A PCR instrument reads its tubes with a head that a belt sweeps 145 mm to each side of centre, at up to 300 mm/s, under a beam between two chassis walls 355 mm apart. From the centre of the 340 mm rail under the beam, the M3 rail screws are at 25 mm pitch, the end buffers are at ±171.7 mm and 10.5 mm in front, a position switch has its M3 screw at +147 mm and 18.5 mm in front and its lead going up, the belt motor (NEMA 14, on top) is at +151 mm and the idler's M4 screw at −167 mm, both 24 mm behind, and the cable chain's M3 screws are on top at −2 and +6 mm, 22 mm behind, beside a cable tie mount's at +22 mm, 19 mm behind. The walls have M4 screws 8 and 66 mm behind the rail and 15 mm above its seat, lid motors stand 42.8 mm behind it within 120 mm of centre, the moving parts weigh about 0.6 kg, and 1,200 beams are needed a year.

Everything on the sweep axis refers to the rail, so one flat plate carries rail, motor, idler, buffers and switch. I cut it by laser from 4 mm 5052 aluminium, which bends at a radius of 4 mm and is thick enough for the tapped threads.

The plate is 65 mm deep and ends 0.8 mm before the lid motors. With 65 × 4³ / 12 = 347 mm⁴, the 6 N of the moving parts bend it by 6 × 355³ / (48 × 70,000 × 347) = 0.2 mm in the middle, before the steel rail helps.

Both ends are bent up into ears for the wall screws. The idler's hole ends only 0.5 mm before the bend, which would pull it oval, so I leave it out of the laser's cut and have it drilled and tapped after bending, from below, where the ears are out of the drill's way. The model below shows the finished beam, with this hole. The rear screws lie behind the plate's edge, so the ears reach back beside the lid motors; the 58 mm between the screws keeps the beam from rocking. In front of the ears the plate runs on almost to the walls, as the buffers sit there. A notch lets the switch's lead through, and the motor's holes are oversize, so that it can slide to tighten the belt.

The part in CadQuery (millimetres):

```python
"""Scan beam, in the instrument's coordinates: y runs to the rear, and the rail's centre is at (0, 58, 348) on the underside."""

import cadquery as cq

SIDES = (-1, 1)
LANE = 98
ALU = 4
INNER = 177.5
PITCH = 9
COLUMNS = 8
CHANNELS = ((470, 515), (530, 560), (580, 620), (630, 660))  # excitation and emission, nm
OVERRUN = (2, 2.5)  # travel past the outer wells, across and in depth
SWEEP = LANE + (COLUMNS + len(CHANNELS) - 2) * PITCH / 2 + OVERRUN[0]
BEAM_Z = 348
BEAM_Y = (35, 100)
SWEEP_Y = 58
BELT_Y = 82
PULLEY_X = (-167, 151)
CHAIN_R = 18
CHAIN_END = (10, 35, 359)
RAIL_PITCH = 25
SLIDER_L = 45.4
BUFFER_D = 8
NEMA14 = (35.2, 26)

RAIL_L = 340
RAIL_COUNT = (RAIL_L - 10) // RAIL_PITCH + 1
RAIL_SCREWS = [((k - (RAIL_COUNT - 1) / 2) * RAIL_PITCH, SWEEP_Y) for k in range(RAIL_COUNT)]
BUFFERS = [(s * (2 * SWEEP + SLIDER_L + BUFFER_D) / 2, SWEEP_Y - 10.5) for s in SIDES]
SWITCH_SCREW = (150 - 3, SWEEP_Y - 18.5)
MOTOR = (PULLEY_X[1], BELT_Y)
MOTOR_SCREWS = [(MOTOR[0] + a * NEMA14[1] / 2, MOTOR[1] + b * NEMA14[1] / 2) for a in SIDES for b in SIDES]
BEAM_SCREWS = [(y, BEAM_Z + 15) for y in (66, 124)]
CHAIN_SCREWS = [(CHAIN_END[0] - 8 + s * 4, CHAIN_END[1] + 2 * CHAIN_R + 9) for s in SIDES]
IDLER_SCREW = (PULLEY_X[0], BELT_Y)
EYE = 6
SADDLE_SCREW = (CHAIN_END[0] + 12, CHAIN_END[1] + 2 * CHAIN_R + EYE)


def block(xs, ys, zs):
    size = [abs(b - a) for a, b in (xs, ys, zs)]
    return cq.Workplane("XY", origin=(min(xs), min(ys), min(zs))).box(*size, centered=False)


def holes(points, d):
    """Holes through the plate of the beam."""
    return cq.Workplane("XY", origin=(0, 0, BEAM_Z)).pushPoints(points).circle(d / 2).extrude(ALU)


def angle(corner, width, root, leg, t):
    """Bent sheet: root runs along x out to the outside corner, and leg rises from there along z."""
    bend = 2 * t
    return (
        cq.Workplane("XZ", origin=corner)
        .moveTo(-root, 0)
        .lineTo(-bend, 0)
        .tangentArcPoint((0, bend), relative=False)
        .lineTo(0, leg)
        .lineTo(-t, leg)
        .lineTo(-t, bend)
        .tangentArcPoint((-bend, t), relative=False)
        .lineTo(-root, t)
        .close()
        .extrude(width / 2, both=True)
    )


# the ears reach back, so that their screws stand far apart
ear = angle((INNER, BEAM_Y[1] - 21.5, BEAM_Z), 43, 16, 21, ALU).union(
    block((INNER - ALU, INNER), (BEAM_Y[1], 131), (BEAM_Z + 9, BEAM_Z + 21))
)

beam = (
    block((-INNER + 12, INNER - 12), BEAM_Y, (BEAM_Z, BEAM_Z + ALU))
    .union(block((-INNER + 1, INNER - 1), (BEAM_Y[0], 53), (BEAM_Z, BEAM_Z + ALU)))
    .union(ear)
    .union(ear.mirror("YZ"))
    .cut(block((122, 132), (BEAM_Y[0], 49), (BEAM_Z, BEAM_Z + ALU)))  # way for the switch's lead
    .cut(holes(RAIL_SCREWS + BUFFERS + [SWITCH_SCREW], 3))
    # the motor slides in its holes to tighten the belt
    .cut(holes([MOTOR], 22.2 + 1.4))
    .cut(holes(MOTOR_SCREWS, 3.4 + 1.4))
    .cut(cq.Workplane("YZ").pushPoints(BEAM_SCREWS).circle(4 / 2).extrude(INNER + 1, both=True))
    .cut(holes([IDLER_SCREW], 4))  # left out of the laser's cut; drilled and tapped after bending
    .cut(holes(CHAIN_SCREWS + [SADDLE_SCREW], 3))
)

result = beam
```
